In a massage chair, a small gear motor rocks two massage arms through ball-jointed links. This part carries the motion from the motor to both links. Positions run along its axis from the middle of the gearbox.

- Motor hub: 12 mm bore from −34 to +21.5 mm, with a 4 mm cross hole at −30 mm.
- Link balls: one beyond each end, centred at ±85.5 mm. Each is 12 mm wide, with a 5.1 mm bore and 7.5 mm end faces.
- Both balls must circle the axis at 1.5 mm radius, in step.
- Speed 450 rpm; torque 0.5 N·m, 1.0 N·m at the current limit.
- Each link pulls with up to 59 N: 7 kg at a 46 mm lever, held at 54 mm.
- Indoors, greased once, several hours a day.
- 400 a year.

A throw of only 1.5 mm doesn't need a crank. I keep the shaft straight and tap both ends M5, 1.5 mm off centre and on the same side. The ball's 7.5 mm face then reaches 5.25 mm from the axis and still sits wholly on the end face, which is 5.48 mm in radius inside its chamfer. About 2 mm of wall is left beside the thread.

The shaft is C45 bar, sawn to 159 mm, ground to 11.96 mm to slide into the hub, and blackened. Half-millimetre chamfers lead it in. A 4 mm cross hole at −30 mm takes the pin that drives it.

The longer overhang, from hub to ball centre, is 64 mm. There 59 N × 64 mm over 170 mm³ gives 22 MPa, and the end bends by about 0.02 mm, which is little beside the throw. The threads are 11 mm deep, with core holes to 15 mm for the tap's lead.

The model, in build123d:

```python
"""Tapping shaft. Both ends are tapped off centre, for the links' balls."""

import math
from build123d import *

RIGHT, LEFT = -1, 1  # the sitter's sides, as the sign of z, which runs along the shaft
SIDES = (RIGHT, LEFT)
SHAFT_D = 12
GEARBOX_WIDE = 44
HUB_LONG = 12
ARM_Y = 72
TAP_THROW = 1.5
KNEAD_BEARING = (30, 47, 9)
ARM_T = 3
Z = Vector(0, 0, 1)


def sin(degrees):
    return math.sin(math.radians(degrees))


def cos(degrees):
    return math.cos(math.radians(degrees))


def polar(radius, degrees):
    return radius * cos(degrees), radius * sin(degrees)


def outline(corners, grow=0):
    """A flat face through corners (x, y, radius), grown all round."""
    if sum(a[0] * b[1] - a[1] * b[0] for a, b in zip(corners, corners[1:] + corners[:1])) < 0:
        corners = corners[::-1]
    points = [Vector(c[0], c[1]) for c in corners]
    edges, ends = [], []
    for k, corner in enumerate(corners):
        into, out = (points[k] - points[k - 1]).normalized(), (points[(k + 1) % len(points)] - points[k]).normalized()
        turn = math.atan2(into.cross(out).Z, into.dot(out))
        tip = points[k] + (into + out).cross(Z) * (grow / (1 + into.dot(out)))
        radius = corner[2] + grow * math.copysign(1, turn) if corner[2:] else 0
        reach = radius * abs(math.tan(turn / 2))
        ends.append((tip - into * reach, tip + out * reach))
        if radius:
            edges.append(Edge.make_tangent_arc(ends[-1][0], into, ends[-1][1]))
    edges += [Edge.make_line(a[1], b[0]) for a, b in zip(ends, ends[1:] + ends[:1])]
    return Face(Wire(edges))


def turned(profile, holes=()):
    """A piece turned to corners (r, z, radius), with drilled holes (from, along, d, depth)."""
    with BuildPart() as part:
        revolve(Plane.XZ * outline(profile), Axis.Z)
        for hole in holes:
            add(drill(*hole), mode=Mode.SUBTRACT)
    return part.part


def drill(start, along, d, depth):
    return Solid.make_cylinder(d / 2, depth, Plane(start, z_dir=along))


CROSS_PIN = 4


def cross_hole(z, d=SHAFT_D, angle=0, hole=CROSS_PIN):
    return Vector(*polar(d / 2, angle), z), Vector(*polar(-1, angle)), hole, d


SHAFT_R = SHAFT_D / 2 - 0.02
HUB_PIN = GEARBOX_WIDE / 2 + HUB_LONG / 2 + 2  # from a gearbox's middle to its cross pin


def shaft(z0, z1, holes, grooves=()):
    """A 12 mm shaft with lead-ins, and grooves for DIN 6799 clips."""
    steps = [p for z in grooves for p in ((SHAFT_R, z), (4.5, z), (4.5, z + 1.15), (SHAFT_R, z + 1.15))]
    return turned([(0, z0), (SHAFT_R - 0.5, z0), (SHAFT_R, z0 + 0.5), *steps, (SHAFT_R, z1 - 0.5), (SHAFT_R - 0.5, z1), (0, z1)], holes)


ARM_FACE = KNEAD_BEARING[2] / 2 + ARM_T
TAP_END = ARM_Y + ARM_FACE

ends = [((TAP_THROW, 0, s * TAP_END), Z * -s, d, deep) for s in SIDES for d, deep in ((5, 11), (4.2, 15))]

result = shaft(-TAP_END, TAP_END, [cross_hole(-HUB_PIN), *ends])
```
